- Holds the screw that presses a robot's two stacked water tanks down on their stand. One tab on each side of the machine.
- Datum: the screw's upright axis.
- Neighbour behind: a steel cross rail, a tube 25 mm square with a 2 mm wall, with its front face 18 mm from the datum. The tab may use the rail's full height.
- The tank's top lies 10 mm under the rail's underside, with a groove 12 mm deep below the tab.
- The screw is an M10 levelling foot with a 30 mm pad. It turns in the tab and is locked by a thin nut on top.
- The moulded tanks vary by 5 mm in height; the screw takes this up.
- 300 N upward when the robot jolts with full tanks; allow 2 kN for a heavy hand on the key.
- Damp air. 120 a year.

The thread sets the thickness. In 8 mm plate an M10 screw finds a little over five turns, enough for 2 kN, and needs no welded nut.

The tab is a laser-cut block of S235, 30 mm wide and 33 mm long, tapped M10 and welded by its rear edge to the front of the rail. Its underside is level with the rail's, so the full 10 mm above the tank stays free. From the screw to the weld is 18 mm: 300 N bends the section at 17 MPa and the heavy-handed 2 kN at 113 MPa, about half of yield. The rail's 2 mm wall has less to spare: 2 kN twists the weld with 36 N·m, and the wall folds at about 50 N·m.

In front, 15 mm beyond the axis leaves 10 mm of metal round the thread and a full seat for the lock nut. The tab is symmetrical, so one piece does both sides. It is powder-coated with the frame, with the thread plugged; the bare thread is greased against the damp.

The part in CadQuery (millimetres):

```python
"""Jack tab."""

import cadquery as cq

POST = (25, 25, 2)
POST_Y = (2.5, 280.5)
JACK_AT = (200, -28)
JACK_TAB = (30, 8)

wide, thick = JACK_TAB
y0 = -wide / 2
y1 = POST_Y[0] - POST[0] / 2 - JACK_AT[1]

result = (
    cq.Workplane("XY")
    .moveTo(0, (y0 + y1) / 2)
    .rect(wide, y1 - y0)
    .moveTo(0, 0)
    .circle(10 / 2)
    .extrude(thick)
)
```
